This part holds a round plastic thruster body and joins it to a mounting pin under a boat. It has to grip without slipping, and let the user set the tilt with one screw.

- Body: ABS, 31 mm across at its largest, falling away at 0.6° both ways along its axis. The grip is centred on the largest diameter, which is held to ±0.085 mm.
- Pin: a flat eye, 3.6 mm thick and 7.6 mm across, centred 22 mm from the body's axis. An M4 screw passes through it, square to the axis.
- Hull: a flat surface 29.7 mm from the body's axis. The body tilts 10° each way about the screw.
- Load: 6 N along the body's axis, either way, which is 132 N mm about the screw.
- Fresh water, which may be 15 K colder than the air in which it was fitted.
- Quantity: 50,000 a year.

Plastic shrinks more than steel in cold water, so a stiff clamp would go slack. I make the band a spring: 301 strip, spring-hard, 12 mm wide and 0.5 mm thick, pierced, parted and wrapped on a multi-slide.

Its bore is 30.8 mm, 0.2 mm under the body. When the ears close on the 3.6 mm eye, the strip is stretched, and the bent roots of the ears and a fold opposite them give way elastically. Cooling by 15 K takes about 0.03 mm of the 0.2, so most of the grip stays. The bore has to hold ±0.035 mm, because the ears stop on the eye and the screw cannot pull further.

The ears carry 4.2 mm holes and end 28.2 mm from the axis, with corners cut by 2.3 mm. Tilted by 10° they reach 28.8 mm, still clear of the hull.

The model, in CadQuery:

```python
"""Band."""

import math
import cadquery as cq

AXIS_HEIGHT = 18.6
SHELL_D = 31
BAND_W = 12
BAND_T = 0.5
BAND_BORE = SHELL_D - 0.2  # spring-hard: with the ears closed on the eye, their roots and the fold keep 200 N or so in the strip, hot or cold
EAR_TOP, EAR_CORNER, EAR_BEND_R = 28.2, 2.3, 2.5
FOLD_DEPTH, FOLD_R, BAND_LAND = AXIS_HEIGHT, 2, 1
SCREW_AT = 22
SCREW_HOLE_D = 4.2
EYE_T = 3.6


def polar(radius, angle):
    return cq.Vector(radius * math.cos(math.radians(angle)), radius * math.sin(math.radians(angle)))


def centre_line(start, heading, steps):
    """The middle of a bent strip or wire: a step is a straight length, or (angle to the left, radius).

    Gives the point and heading at the start, then at the middle and end of each step.
    """
    point, way = cq.Vector(*start), heading
    stations = [(point, way)]
    for step in steps:
        for _ in range(2):
            if isinstance(step, tuple):
                turn, radius = step
                side = math.copysign(90, turn)
                centre = point + polar(radius, way + side)
                way += turn / 2
                point = centre - polar(radius, way + side)
            else:
                point = point + polar(step / 2, way)
            stations.append((point, way))
    return stations


def band_steps():
    """The strip from one ear's top, round the shell and through the fold, to the other's; BAND_LAND of flat lies between its bends."""
    hoop_r, ear_r, fold_r = BAND_BORE / 2 + BAND_T / 2, EAR_BEND_R + BAND_T / 2, FOLD_R + BAND_T / 2
    reach = lambda a, b: math.hypot(a + b, BAND_LAND)  # between the centres of two bends of opposite hand
    lean = lambda a, b: math.degrees(math.atan2(BAND_LAND, a + b))
    ear_bend = math.degrees(math.acos(((EYE_T + BAND_T) / 2 + ear_r) / reach(hoop_r, ear_r)))
    ear_l = EAR_TOP - polar(reach(hoop_r, ear_r), ear_bend).y
    fold_at, foot_at, across = FOLD_DEPTH - FOLD_R - BAND_T, reach(hoop_r, fold_r), reach(fold_r, fold_r)
    foot = math.degrees(math.acos((fold_at**2 + foot_at**2 - across**2) / (2 * fold_at * foot_at)))
    flank = math.degrees(math.acos((fold_at**2 + across**2 - foot_at**2) / (2 * fold_at * across)))
    ear_bend -= lean(hoop_r, ear_r)
    hoop = ear_bend + 90 - foot - lean(hoop_r, fold_r)
    fold = 180 - flank - lean(fold_r, fold_r)
    half = [ear_l, (-ear_bend, ear_r), BAND_LAND, (hoop, hoop_r), BAND_LAND, (90 + ear_bend - hoop - fold, fold_r), BAND_LAND]
    return [*half, (2 * fold, fold_r), *half[::-1]]


def strip_outline(start, heading, steps, thickness):
    """The closed outline of a strip: down its left side and back up its right."""
    stations = centre_line(start, heading, steps)
    left = [point + polar(thickness / 2, way + 90) for point, way in stations]
    right = [point + polar(thickness / 2, way - 90) for point, way in stations]
    outline = cq.Workplane("XY").moveTo(left[0].x, left[0].y)
    for i, step in enumerate(steps):
        middle, end = left[2 * i + 1], left[2 * i + 2]
        outline = outline.threePointArc(middle, end) if isinstance(step, tuple) else outline.lineTo(end.x, end.y)
    outline = outline.lineTo(right[-1].x, right[-1].y)
    for i, step in reversed(list(enumerate(steps))):
        middle, end = right[2 * i + 1], right[2 * i]
        outline = outline.threePointArc(middle, end) if isinstance(step, tuple) else outline.lineTo(end.x, end.y)
    return outline.close()


def make_band():
    """The ears point along Y."""
    screw_hole = cq.Workplane("YZ").center(SCREW_AT, 0).circle(SCREW_HOLE_D / 2).extrude(EYE_T, both=True)
    return (
        strip_outline((-(EYE_T + BAND_T) / 2, EAR_TOP), -90, band_steps(), BAND_T)
        .extrude(BAND_W / 2, both=True)
        .edges("|X and >Y")
        .chamfer(EAR_CORNER)
        .cut(screw_hole)
    )


result = make_band()
```
